The plug-in controller of a power shelf needs a carrier that holds its board, slides in from the front and shows its lamps. 1,500 a year.

x is from the shelf's mid-width (right from behind), y forward from its rear edge, z from its underside.

- Two grooves, 2.1 wide, centred at x −209.7, with floors at z 7.7 and 80.3; they run from y 329.5 to 453.5.
- Shelf front: face at y 457, M3 thread at x −197.5, z 12. The next front panel starts at x −183.5; the shelf is 88 high.
- Board: 1.6 thick, rear face x −204.5, y 345 to 456.5; holes y 351/432, z 25/71.
- On the board, facing forward at x −198.9: 3 mm lamps at z 71/64.5/58/51.5, a trimmer at 42.5, 4 mm test jacks at 33/25.

It is pulled by hand, without tools, and must be earthed through its fixing.

Front panel and backing plate are one piece of 1.52 mm 5052 aluminium, laser cut and folded, so nothing has to be joined or lined up. It is powder coated, with the sliding edges and earth faces left bare.

The plate stands at the panel's left edge, in line with the grooves. It is 71.5 mm high, about 1 mm less than the space between the groove floors, and 118 mm long, so the whole board lies along it. Its two rear corners are chamfered 3 mm to find the grooves.

The panel is 26 x 87.4 mm, 1 mm short of its neighbour, and stops against the shelf's front. Lips 8.5 mm deep at top and bottom stiffen it and serve as finger grips.

Lamps get 3.4 mm holes; the trimmer and jacks get 4.5 mm. A 5.5 mm hole holds the ferrule of a captive screw, and four pressed-in standoffs carry the board.

The part in CadQuery (millimetres):

```python
"""Controller carrier. The controller's front panel and backing plate."""

import math

import cadquery as cq

DEPTH = 457
HEIGHT = 88
T = 1.52  # all aluminium sheet; bent at a radius of one thickness
BEND = 2 * T
RELIEF, NOTCH = 2, 4  # width and depth of a bend relief
M3_CLEAR = 3.4
M4_CLEAR = 4.5
CLINCH_HOLE = 4.2
FERRULE_HOLE = 5.5
FACE_LIP = 8.5
FACE_Z = (0.3, HEIGHT - 0.3)
BOARD_T = 1.6
CONTROL_X = (-210.5, -184.5)
CONTROL_LOCK_X, CONTROL_LOCK_Z = sum(CONTROL_X) / 2, 12
RAIL_FOOT = 4.4
RAIL_WEB = 1.8
PLATE_CHAMFER = 3
PLATE_L, PLATE_Z = 118, (T + RAIL_FOOT + RAIL_WEB, 79.2)
CARD_POST_H = 6
CARD_X = CONTROL_X[0] + CARD_POST_H
CARD_HOLES = [(y, z) for y in (351, 432) for z in (25, 71)]
LAMP_Z, TRIMMER_Z, JACK_Z, FRONT_AXIS = (71, 64.5, 58, 51.5), 42.5, (33, 25), 4
X, Y, Z = cq.Vector(1, 0, 0), cq.Vector(0, 1, 0), cq.Vector(0, 0, 1)


def flange(corner, out, up, width, height, t=T):
    """A square bend and its leg. corner: the middle of the outside corner line."""
    s = math.sqrt(0.5)
    return (
        cq.Workplane(cq.Plane(origin=corner, xDir=out, normal=out.cross(up)))
        .moveTo(-2 * t, 0)
        .threePointArc((-2 * t + 2 * t * s, 2 * t - 2 * t * s), (0, 2 * t))
        .lineTo(0, height)
        .lineTo(-t, height)
        .lineTo(-t, 2 * t)
        .threePointArc((-2 * t + t * s, 2 * t - t * s), (-2 * t, t))
        .close()
        .extrude(width / 2, both=True)
    )


left, right = CONTROL_X
bottom, top = FACE_Z[0] + BEND, FACE_Z[1] - BEND
axis_x = CARD_X + BOARD_T + FRONT_AXIS

front = cq.Workplane("XZ", origin=(0, DEPTH, 0))
side = cq.Workplane("YZ", origin=(left + T, 0, 0))

carrier = (
    front.polyline(
        [
            (right, bottom),
            (right, top),
            (left, top),
            (left, PLATE_Z[1] + RELIEF),
            (left + NOTCH, PLATE_Z[1] + RELIEF),
            (left + NOTCH, PLATE_Z[1]),
            (left + BEND, PLATE_Z[1]),
            (left + BEND, PLATE_Z[0]),
            (left + NOTCH, PLATE_Z[0]),
            (left + NOTCH, PLATE_Z[0] - RELIEF),
            (left, PLATE_Z[0] - RELIEF),
            (left, bottom),
        ]
    )
    .close()
    .extrude(-T)
)

# Top and bottom lips of a front panel, which stiffen it and are its finger grips.
for z, way in zip(FACE_Z, (-Z, Z)):
    carrier = carrier.union(flange((CONTROL_LOCK_X, DEPTH, z), way, Y, right - left, FACE_LIP))

plate = flange((left, DEPTH + T, sum(PLATE_Z) / 2), -X, -Y, PLATE_Z[1] - PLATE_Z[0], PLATE_L)
carrier = carrier.union(plate.edges("|X").edges("<Y").chamfer(PLATE_CHAMFER))

carrier = (
    carrier.copyWorkplane(front)
    .pushPoints([(axis_x, z) for z in LAMP_Z])
    .hole(M3_CLEAR)
    .copyWorkplane(front)
    .pushPoints([(axis_x, z) for z in (TRIMMER_Z, *JACK_Z)])
    .hole(M4_CLEAR)
    .copyWorkplane(front)
    .pushPoints([(CONTROL_LOCK_X, CONTROL_LOCK_Z)])
    .hole(FERRULE_HOLE)
    .copyWorkplane(side)
    .pushPoints(CARD_HOLES)
    .hole(CLINCH_HOLE)
)

result = carrier
```
